- Lid for the dry well that holds a robot's encoder batteries. It also carries their circuit board, which hangs under it, so both come out together.
- Datum: one corner of the well's rim, which is 54 x 198 mm with 5 mm corners.
- Four M5 threads in the rim, at 8 and 44 by 9 and 189.
- Board: four M3 screws at 14 and 38 by 39 and 159, with 6 mm of air above it.
- A gasket of solid rubber sheet lies on the rim, 1.2 mm thick when free and 1 mm when squeezed, 6 and 8 mm wide along the two long sides. A moving part sweeps 12 mm above that gasket, and the M5 heads are 5 mm high.
- Dust and splashes from above, IP54. No holes may stay open.
- 400 a year, opened by hand to change cells.

There are 12 mm over the gasket and the screw heads take 5, so a flat lid must be thin. At 2 mm it would leave 5 mm under the moving part, but it would be too limp to seal. The screws are 180 mm apart along the long sides, and a pressure of only 0.008 MPa from the gasket bows a 2 mm lid up by 0.2 mm there, which is the whole squeeze. Solid rubber needs a hundred times that, so splashes could get in and IP54 would be missed.

So the lid is 4 mm thick, and 3 mm are left under the moving part. That makes it eight times as stiff, but solid rubber would still lose its squeeze at 0.06 MPa. I therefore ask the gasket's designer for soft closed-cell foam rubber instead, 2 mm thick when free and 1 mm when squeezed. Foam that presses with 0.1 MPa bows this lid by 0.3 mm and stays squeezed by 0.7 mm, so the long sides are sealed too.

The board needs threads that don't go through. I drill four 4.2 mm holes for blind clinching standoffs, 10 mm long with the 4 mm inside the lid, which leaves the 6 mm of air. Pressed in, they close their own holes and lie flush on top, so nothing needs sealing.

The outline is the rim's own, 54 x 198 mm, so a casting that is slightly off leaves a small overhang. With its edge tumbled, that does no harm. Four 5.5 mm holes take the M5 screws. DC01 sheet is laser-cut, tumbled to take the sharpness off for bare hands, and painted.

The part in build123d (millimetres):

```python
"""Battery lid. The origin is on the robot's swivel axis: the rim's datum corner is at x = -310, y = -69, and z = 0 is the lid's underside."""

import math
from typing import NamedTuple
from build123d import *

CENTRE = (0, 0)
PITCH = {3: 0.5, 4: 0.7, 5: 0.8, 6: 1, 8: 1.25, 10: 1.5, 12: 1.75, 16: 2}
CLEAR = {3: 3.4, 4: 4.5, 5: 5.5, 6: 6.6, 8: 9, 10: 11, 12: 13.5, 16: 18}


class Holes(NamedTuple):
    side: str
    level: float
    spots: list
    d: float
    depth: float
    kind: str = "drilled"  # or tapped, reamed, jig reamed (to its end), flat (bottomed)
    through: bool = True
    counterbore: tuple = ()  # across, deep
    countersink: float = 0
    fine: float = 0  # the pitch, if it isn't coarse
    flat_end: bool = False  # a blind thread in a thin wall: flat drill, bottoming tap

    @property
    def pitch(self):
        return self.fine or PITCH[self.d]


class Pocket(NamedTuple):
    side: str
    level: float
    floor: float
    sketch: Face
    facing: bool = False  # the cutter may run out past the sketch


def sign(side):
    return -1 if side[0] == "-" else 1


def point(side, level, spot=CENTRE):
    u, v = spot
    return Vector({"X": (level, u, v), "Y": (u, level, v), "Z": (u, v, level)}[side[-1]])


def normal(side):
    return point(side, sign(side))


def on(side, level, spot=CENTRE, turn=0):
    """The place on a face, z out of it."""
    return Plane(point(side, level, spot), point(side, 0, (1, 0)), normal(side)).location * Rot(0, 0, turn)


def grid(us, vs):
    return [(u, v) for u in us for v in vs]


def shifted(spots, by):
    return [(u + by[0], v + by[1]) for u, v in spots]


def disc(d, at=CENTRE):
    return Face(Wire.make_circle(d / 2, Plane((*at, 0))))


def chained(turns):
    """A face from (start, middle, end) arcs and single points, joined by straight lines."""
    edges = []
    for turn, following in zip(turns, turns[1:] + turns[:1]):
        if len(turn) == 3:
            edges.append(Edge.make_three_point_arc(*turn))
        if (following[0] - turn[-1]).length > 1e-6:
            edges.append(Edge.make_line(turn[-1], following[0]))
    face = Face(Wire(edges))
    return face if face.normal_at().Z > 0 else chained([turn[::-1] for turn in turns[::-1]])


def rounded(corners, radius=0):
    """A face through (u, v) or (u, v, radius) corners."""
    spots, turns = [Vector(*c[:2]) for c in corners], []
    for k, corner in enumerate(corners):
        p, r = spots[k], corner[2] if len(corner) > 2 else radius
        a, b = (spots[k - 1] - p).normalized(), (spots[(k + 1) % len(spots)] - p).normalized()
        half = math.acos(max(-1, a.dot(b))) / 2
        turns.append([p + a * (r / math.tan(half)), p + (a + b).normalized() * (r / math.sin(half) - r), p + b * (r / math.tan(half))] if r else [p])
    return chained(turns)


def rect(u0, u1, v0, v1, radius=0):
    return rounded([(u0, v0), (u1, v0), (u1, v1), (u0, v1)], radius)


def grown(sketch, by):
    return Face(sketch.outer_wire().offset_2d(by))


def pad(axis, sketch, start, end, draft=0, edge=0, both=False):
    """The sketch extruded from one level to another; edge rounds its far rim, or both rims."""
    plane = {"X": Plane.YZ.offset(start), "Y": Plane.XZ.offset(-start), "Z": Plane.XY.offset(start)}[axis[-1]]
    way, face = point(axis, end - start).normalized(), plane * sketch.face()
    with BuildPart() as part:
        extrude(face if face.normal_at().dot(way) > 0 else -face, abs(end - start), taper=draft)
        if edge:
            rims = part.edges().group_by(Axis((0, 0, 0), way))
            fillet(rims[-1] + rims[0] if both else rims[-1], edge)
    return part.part


def spun(section):
    with BuildPart() as part:
        revolve(Plane.XZ * section, Axis.Z)
    return part.part


def drilled(holes):
    """Diameter and depth of the drill that opens these holes."""
    if holes.kind == "tapped":
        return round(holes.d - holes.pitch, 2), holes.depth + (0 if holes.through else (1.5 if holes.flat_end else 2) * holes.pitch)
    if holes.kind in ("reamed", "jig reamed"):
        return round(holes.d - (0.2 if holes.d <= 13 else 0.25), 2), holes.depth + (0 if holes.through or holes.kind == "jig reamed" else 1)
    return holes.d, holes.depth


def hole_shape(holes):
    r, (drill, deep) = holes.d / 2, drilled(holes)
    mouth = [(r, 0)]
    if holes.counterbore:
        mouth = [(holes.counterbore[0] / 2, 0), (holes.counterbore[0] / 2, -holes.counterbore[1]), (r, -holes.counterbore[1])]
    if holes.countersink:
        rim = mouth[0][0]
        mouth[:1] = [(holes.countersink / 2, 0), (rim, rim - holes.countersink / 2)]
    foot = [(0, -holes.depth)]
    if not holes.through and holes.kind != "flat":
        foot = [(drill / 2, -holes.depth), (drill / 2, -deep)] * (deep > holes.depth) + [(0, -deep - (0 if holes.flat_end else 0.3 * drill))]
    return spun(rounded([(0, 0), *mouth, (r, -holes.depth), *foot]))


def cutters(cut):
    if isinstance(cut, Holes):
        shape = hole_shape(cut)
        return [on(cut.side, cut.level, spot) * shape for spot in cut.spots]
    if isinstance(cut, Pocket):
        return [pad(cut.side, cut.sketch, cut.floor, cut.level + sign(cut.side) * cut.facing)]
    r, deep = cut.d / 2, abs(cut.level - cut.floor)
    mouth = [(r + cut.lead, 0), (r, -cut.lead)] if cut.lead else [(r, 0)]
    return [on(cut.side, cut.level, cut.at) * spun(rounded([(0, 0), *mouth, (r, -deep), (0, -deep)]))]


def machine(*cuts):
    """Cuts faces, pockets, bores and holes into the part that is being built."""
    for cut in cuts:
        add(cutters(cut), mode=Mode.SUBTRACT)


def pierced(outline, *holes):
    """A flat sketch: the outline less windows and (diameter, spots) holes."""
    with BuildSketch() as flat:
        add(outline)
        for hole in holes:
            add([disc(hole[0], spot) for spot in hole[1]] if isinstance(hole, tuple) else hole, mode=Mode.SUBTRACT)
    return flat.face()


def plate(flat, thickness, *cuts):
    with BuildPart() as part:
        extrude(flat, thickness, dir=(0, 0, 1))
        machine(*cuts)
    return part.part


BOX_FACE = -311
WELL = (BOX_FACE, -255, -70, 130)  # at its foot; draft takes 1 off each side up to the rim
LID_T = 4  # stiff enough to keep a foam gasket squeezed between the screws
WELL_SCREWS = grid((-302, -266), (-60, 120))
BOARD_AT = (-284, 30)
BOARD_SCREWS = grid((-60, 60), (-12, 12))
STANDOFFS = shifted([(v, u) for u, v in BOARD_SCREWS], BOARD_AT)
CLINCH_HOLES = Holes("+Z", LID_T, STANDOFFS, 4.2, LID_T)


def battery_lid_flat():
    return pierced(grown(rect(*WELL, 6), -1), (CLEAR[5], WELL_SCREWS))


result = plate(battery_lid_flat(), LID_T, CLINCH_HOLES)
```
